Eight of these press the lower run of a rubber track onto the ground under a small trailer mover, so 8,000 are needed a year.

- Each turns on a fixed 12 mm axle, 36 mm above the ground, on two sealed ball bearings, 12 × 28 × 8 mm, one at each end. The bearings' inner rings are 17 mm across outside.
- The track's inner teeth pass below with their tips 16 mm above the ground. The track is 146 mm wide and runs at up to 9 m/min.
- Fixed bosses, 17 mm in diameter, face the bearings' inner rings at both ends; they stand 145 mm apart.
- Worst load: 1,660 N on one roller, when the track crosses a stone.
- Wet grit, mud and frost; no lubrication.

The axle height and the tooth tips set the diameter: 2 × (36 − 16) = 40 mm. Acetal suits wet grit, as it doesn't rust and needs no coating. The roller is faced from tube with a 20 mm bore and bored at both ends, so there is no mould to pay for.

The bore clears the axle by 4 mm all round. It also leaves a shoulder that touches only the bearing's outer ring. Each seat is 27.92 mm, a press of 0.08 mm on the 28 mm ring, and 8 mm deep, so the bearing ends flush. Around it 6 mm of wall remains.

At 144.4 mm long, the roller has 0.3 mm of room at each end. With the whole 1,660 N at mid-length, bending gives 1,660 × 136.4 / 4 / 5,890 = 9.6 MPa, low for acetal. The outer edges have 1 mm chamfers.

The part in CadQuery (millimetres):

```python
"""Roller."""

import cadquery as cq

belt_width = 146
roller_d, roller_bore, roller_inset, roller_press = 40, 20, 0.8, 0.08
roller_bearing_d = 28
roller_bearing_w = 8
lead_in = 0.5

roller_length = belt_width - 2 * roller_inset
roller_seat_d = roller_bearing_d - roller_press

roller = (
    cq.Workplane("XY")
    .circle(roller_d / 2)
    .extrude(roller_length)
    .edges("%CIRCLE")
    .chamfer(1)
    .faces(">Z")
    .workplane()
    .hole(roller_bore)
)

# A seat at each end, with its lead-in.
for end in ("<Z", ">Z"):
    roller = roller.faces(end).workplane().circle(roller_seat_d / 2).cutBlind(-roller_bearing_w)
    roller = roller.faces(end).edges(cq.selectors.RadiusNthSelector(0)).chamfer(lead_in)

result = roller
```
